- Sits on each end of a toy gear motor's shaft. It works as a crank for a link and drives a rubber band.
- Datum: the shaft's tip, z outward.
- Shaft: 5.4 mm with two flats 3.6 mm apart, 7.5 mm long. Its end hole takes a 2.2 x 9.5 tapping screw.
- Crank pin: 2 mm steel with a knurl of 2.15 mm, at 10 mm radius. The link's middle is at z = 10.2 and pulls with up to 28 N, outward along the crank. A collar beside the link starts at z = 5.5.
- Band: 1.1 mm thick, running at z = -2.7 to a 2 mm axle, which should turn about four times as fast.
- Torque: up to 88 N mm.
- Room: a fixed plate at z = -7; behind z = -2.9, a radius of 13 mm; elsewhere 23 mm.
- 100,000 a year, for indoor toys.

A flatted socket, a band groove and a stiff seat for the pin in one piece call for a moulding at this number. Acetal is stiff enough to hold a pressed pin. Side slides form the grooves.

The band's groove has a 12 mm root: (12 + 1.1) / (2 + 1.1) gives a ratio of 4.2. It sits on the back, behind a 36 mm disc with a second groove in its rim.

The socket is 6.4 mm deep with 0.1 mm of play. It is straight for the 2.9 mm next to its floor, so that it grips there, and drafted towards the mouth. The screw's head sits at z = 4.2, which leaves 5.3 mm of the screw, point included, in the shaft.

The pin's boss is 4 mm across, with a 1.95 mm bore 5.8 mm deep. The link pulls along the crank, so ribs 2 mm wide run that way from the middle to the boss. The cross of ribs carries eight equal bosses, four at 10 mm and four at 5.5 mm radius.

The model, in FreeCAD:

```python
"""Pulley."""

import FreeCAD as App
import Part
from FreeCAD import Vector
from math import cos, radians, sin, tan

PRESS_D = 1.95  # the bore for a knurled crank pin, which comes pressed into its pulley
LEAD_IN = 0.3
GRIP_L = 2.9  # a moulded seat is straight for this length, and drafted beyond
DRAFT = 0.6
ROOT_R = 0.4  # inside corners of mouldings
CRANK_R = 10
OUT_D = 5.4
OUT_FLATS = 3.6
PULLEY_D, RIM_BACK, RIM_FACE, RIM_IN_D, WEB_T = 36, -1.2, 2.4, 30.4, 1.8
GROOVE_D, GROOVE_ROOT_W, GROOVE_TOP_W = 32.6, 1.4, 2.2
GROOVE_Z = (RIM_BACK + RIM_FACE) / 2
STEP_D, STEP_W, STEP_WALL, FLANGE_H, FLANGE_T, FLANK = 12, 1.4, 1, 1.8, 1, 0.4  # a second, small V groove on the back
STEP_TOP = RIM_BACK - 0.8
STEP_BACK = STEP_TOP - STEP_W - FLANGE_T
SOCKET_L, SOCKET_OD, SOCKET_PLAY = 6.4, 7.6, 0.1
SEAT_D, SEAT_TOP, SEAT_HOLE = 5.2, 4.2, 2.4
BOSS_D, BOSS_TOP, BOSS_INNER_R, BOSS_FLOOR, BOSS_RIB = 4, 5.5, 5.5, -0.3, 2
SLOPE = tan(radians(DRAFT))
Z_AXIS = Vector(0, 0, 1)


def polar(r, angle):
    return Vector(r * cos(radians(angle)), r * sin(radians(angle)), 0)


def blind_bore(d, depth, mouth):
    """A hole for a shaft, from its floor up, with a chamfer at its mouth."""
    hole = Part.makeCylinder(d / 2, depth - LEAD_IN)
    return hole.fuse(Part.makeCone(d / 2, d / 2 + mouth, LEAD_IN, Vector(0, 0, depth - LEAD_IN)))


def flatted_circle(d, flats, z):
    """The outline of a round shaft with two flats, at height z."""
    r, x = d / 2, flats / 2
    y = (r**2 - x**2) ** 0.5
    a, b, c, e = Vector(x, -y, z), Vector(x, y, z), Vector(-x, y, z), Vector(-x, -y, z)
    return Part.Wire([
        Part.LineSegment(a, b).toShape(),
        Part.Arc(b, Vector(0, r, z), c).toShape(),
        Part.LineSegment(c, e).toShape(),
        Part.Arc(e, Vector(0, -r, z), a).toShape(),
    ])


web, rim, root, step = RIM_BACK + WEB_T, PULLEY_D / 2, GROOVE_D / 2, STEP_D / 2
bosses = [polar(r, a) for r in (CRANK_R, BOSS_INNER_R) for a in range(0, 360, 90)]

section = [Vector(x, 0, z) for x, z in (
    (SEAT_HOLE / 2, -SOCKET_L), (SOCKET_OD / 2, -SOCKET_L), (SOCKET_OD / 2 + SOCKET_L * SLOPE, RIM_BACK),
    (step - STEP_WALL, RIM_BACK), (step - STEP_WALL + 0.1, STEP_BACK), (step + FLANGE_H, STEP_BACK), (step + FLANGE_H, STEP_TOP - STEP_W - FLANK),
    (step, STEP_TOP - STEP_W), (step, STEP_TOP), (step + FLANGE_H, RIM_BACK - 0.2), (rim, RIM_BACK),
    (rim, GROOVE_Z - GROOVE_TOP_W / 2), (root, GROOVE_Z - GROOVE_ROOT_W / 2), (root, GROOVE_Z + GROOVE_ROOT_W / 2), (rim, GROOVE_Z + GROOVE_TOP_W / 2),
    (rim, RIM_FACE), (RIM_IN_D / 2 + LEAD_IN, RIM_FACE), (RIM_IN_D / 2 - LEAD_IN, web), (SEAT_D / 2 + SEAT_TOP * SLOPE, web), (SEAT_D / 2, SEAT_TOP),
    (SEAT_HOLE / 2, SEAT_TOP),
)]
pulley = Part.Face(Part.makePolygon(section + section[:1])).revolve(Vector(0, 0, 0), Z_AXIS, 360)
corners = [
    e for e in pulley.Edges
    if isinstance(e.Curve, Part.Circle) and e.Curve.Radius < root
    and (abs(e.Curve.Center.z - web) < 1e-6 or abs(e.Curve.Center.z - RIM_BACK) < 1e-6)
]
pulley = pulley.makeFillet(ROOT_R, corners)

added = [
    Part.makeCone(BOSS_D / 2 + BOSS_TOP * SLOPE, BOSS_D / 2, BOSS_TOP - web, p + Vector(0, 0, web))
    for p in bosses
]
# Ribs tie the bosses into a cross and brace the crank pin
inset = (SEAT_TOP - web) * SLOPE
rib_start, rib_end, rib_y = SEAT_D / 2 - WEB_T / 2, CRANK_R, BOSS_RIB / 2
# A wedge tapers along y, so it is turned to stand up along z
rib = Part.makeWedge(
    rib_start, web, -rib_y, -rib_y + inset, rib_start + inset,
    rib_end, SEAT_TOP, rib_y, rib_y - inset, rib_end - inset,
).rotated(Vector(0, 0, 0), Vector(1, 0, 0), 90)
added += [rib.rotated(Vector(0, 0, 0), Z_AXIS, a) for a in range(0, 360, 90)]
pulley = pulley.multiFuse(added).removeSplitter()

bore = blind_bore(PRESS_D, BOSS_TOP - BOSS_FLOOR, 0.2)
pulley = pulley.cut([bore.translated(p + Vector(0, 0, BOSS_FLOOR)) for p in bosses])

# The socket takes the TT motor's shaft, 5.4 with two flats 3.6 apart
socket = Part.makeLoft([
    flatted_circle(OUT_D + SOCKET_PLAY + flare, OUT_FLATS + SOCKET_PLAY + flare, -depth)
    for depth, flare in ((0, 0), (GRIP_L, 0), (SOCKET_L - LEAD_IN, 0.1), (SOCKET_L, 0.1 + 2 * LEAD_IN))
], True, True)

result = pulley.cut(socket)
Part.show(result)
```
